Four dark glasses in square frames swing on one pin beside a sextant's main mirror. Design the bracket that holds the pin to the frame.

- Datum: the pin's axis, 6 mm above the frame's face; x along the face, z along the pin.
- Stack on the pin: four shades of 2.5 mm, four spacers of 0.5 mm, and two disc springs, each 0.45 mm free. Sheet thickness varies.
- Pin: a 4.96 mm head that must slide to press on the springs, and an M3 thread at the other end.
- In use, each shade's tail rests a flat on the bracket, 3.5 mm below the axis, between x = 3.5 and 7.5. Folded back a half turn, past the frame's edge, it rests another flat 3.5 mm from the axis.
- M2 × 6 screws come from behind through 4 mm of frame.
- Load: 15 N at a shade's corner, 39 mm from the pin.
- Salt spray; 200 a year.

The half-turn swing decides the shape: the base can lie on one side of the pin only, or the shades could not fold past it. It runs from x = 3.5 to 7.5. Its top stops the tails in use and its end face stops them when folded, so no separate stops are needed.

I make it a fork, carrying the pin at both ends, and mill it from brass bar. The cheeks are 3 mm thick and 13.4 mm apart. Stack and free springs take 12.9 mm, which leaves 0.5 mm for the sheets' scatter. One cheek is bored 5 mm, so the pin's head slides through and squeezes the stack; the other is tapped M3, six threads deep.

The base is 2.5 mm thick with two M2 holes, 2 mm from its edges. The corner load asks about 15 × 39/2 = 293 N of the two screws, some 71 MPa each. It is painted black, with the 5 mm bore and the tapped holes plugged: 0.02 mm of paint on the bore's wall would use up the 0.04 mm of play in which the pin's head slides.

The part in FreeCAD (millimetres):

```python
"""Index shade bracket. A fork, so that the pin is carried at both ends."""

from math import acos, atan2, cos, degrees, hypot, radians, sin

import FreeCAD as App
import Part
from FreeCAD import Vector

SHADE_T, SPACER_T, KNUCKLE, HINGE_PIN = 2.5, 0.5, 3.5, 3
SHADE_PITCH = SHADE_T + SPACER_T
BASE_T = 2.5
CHEEK_T = 3
PIN_D = 5
FORK_ROOM = 1.4  # before the stack, for two disc springs and the scatter of the sheets
PIN_Z = BASE_T + KNUCKLE
INDEX_SHADES = 4
BASE_X = (KNUCKLE, 7.5)  # a bracket's base, which stops the shades both ways


def polar(r, angle):
    return r * cos(radians(angle)), r * sin(radians(angle))


BASE_SCREWS = (1.5, INDEX_SHADES * SHADE_PITCH - 2.3)


def knuckle_tangent(x, y, side):
    """Where the tangent from (x, y) touches the knuckle; side is 1 for counterclockwise of the point, -1 for clockwise."""
    return polar(KNUCKLE, degrees(atan2(y, x) + side * acos(KNUCKLE / hypot(x, y))))


def stack_width(count):
    return count * SHADE_PITCH


count = INDEX_SHADES

x0, x1 = BASE_X
base = Part.makeBox(
    x1 - x0, BASE_T, FORK_ROOM + stack_width(count), Vector(x0, -PIN_Z, -FORK_ROOM)
)

cheek_z = -FORK_ROOM - CHEEK_T
start = Vector(*knuckle_tangent(x1, -KNUCKLE, 1), cheek_z)
end = Vector(*knuckle_tangent(x0, -PIN_Z, -1), cheek_z)
lines = Part.makePolygon(
    [
        end,
        Vector(x0, -PIN_Z, cheek_z),
        Vector(x1, -PIN_Z, cheek_z),
        Vector(x1, -KNUCKLE, cheek_z),
        start,
    ]
)
arc = Part.Arc(start, Vector(-KNUCKLE, 0, cheek_z), end).toShape()
cheek = Part.Face(Part.Wire(lines.Edges + [arc])).extrude(Vector(0, 0, CHEEK_T))
far_cheek = cheek.translated(Vector(0, 0, CHEEK_T + FORK_ROOM + stack_width(count)))

screws = [
    Part.makeCylinder(2 / 2, 2 * PIN_Z, Vector((x0 + x1) / 2, 0, z), Vector(0, -1, 0))
    for z in BASE_SCREWS
]
pin_hole = Part.makeCylinder(
    HINGE_PIN / 2, 2 * CHEEK_T + FORK_ROOM + stack_width(count) + 1, Vector(0, 0, cheek_z)
)
pin_seat = Part.makeCylinder(PIN_D / 2, CHEEK_T, Vector(0, 0, cheek_z))

bracket = base.multiFuse([cheek, far_cheek]).removeSplitter()
for tool in [pin_seat, pin_hole] + screws:
    bracket = bracket.cut(tool)

result = bracket
Part.show(result)
```
